A solenoid plunger that touches its steel pole stays stuck there after the current stops, and our claw would keep hold of the toy. Design a stop that prevents this.

The pole's end face is flat and 14 mm in diameter, with a central hole of 4.00 mm, reamed, 7 mm deep. It faces down. The plunger's end is also flat and 14 mm across. With the claw open it is 26 mm below the pole, and it needs at least 24.5 mm of travel to close the prongs. The coil's bore round both is 14.3 mm.

The plunger arrives with a pull of 40 N, every 30 s, all day. To open, the spring gives only about 5 N, so leave a real gap, but pull is lost with every tenth. The stop must not fall out. 400 a year.

The stop must not carry the field, so it is brass, turned from bar as a small headed pin.

The head is 1 mm thick. That leaves 25 mm of travel from the 26 mm, half a millimetre more than needed, and keeps a steady gap between the two steel faces. A thicker head would only cost pull. At 10 mm in diameter it stays inside the 14 mm faces and clear of the coil. The 40 N spreads over 79 mm², about 0.5 MPa, so the brass won't flatten.

Since the pole faces down, the pin has to hold by itself. It is 4.03 mm in diameter, a press fit of 0.03 mm in the reamed hole, and 4 mm long. The hole is 7 mm deep, so the head always seats before the pin reaches the bottom. The pin's last 0.5 mm tapers, to start it straight.

CAD program (build123d, mm):

```python
"""Pole shim. Its head bears on the pole at z = 0; the pin is pressed in."""

from build123d import *

SHIM_T = 1
SHIM_D = 10
SHIM_PIN = (4, 4, 7)
SHIM_PROFILE = [(0, SHIM_PIN[1]), (SHIM_PIN[0] / 2 - 0.3, SHIM_PIN[1]), (SHIM_PIN[0] / 2 + 0.015, SHIM_PIN[1] - 0.5), (SHIM_PIN[0] / 2 + 0.015, 0), (SHIM_D / 2, 0), (SHIM_D / 2, -SHIM_T), (0, -SHIM_T)]
profile = SHIM_PROFILE

with BuildPart() as piece:
    with BuildSketch(Plane.XZ):
        Polygon(*profile, align=None)
    revolve(axis=Axis.Z)

result = piece.part
```
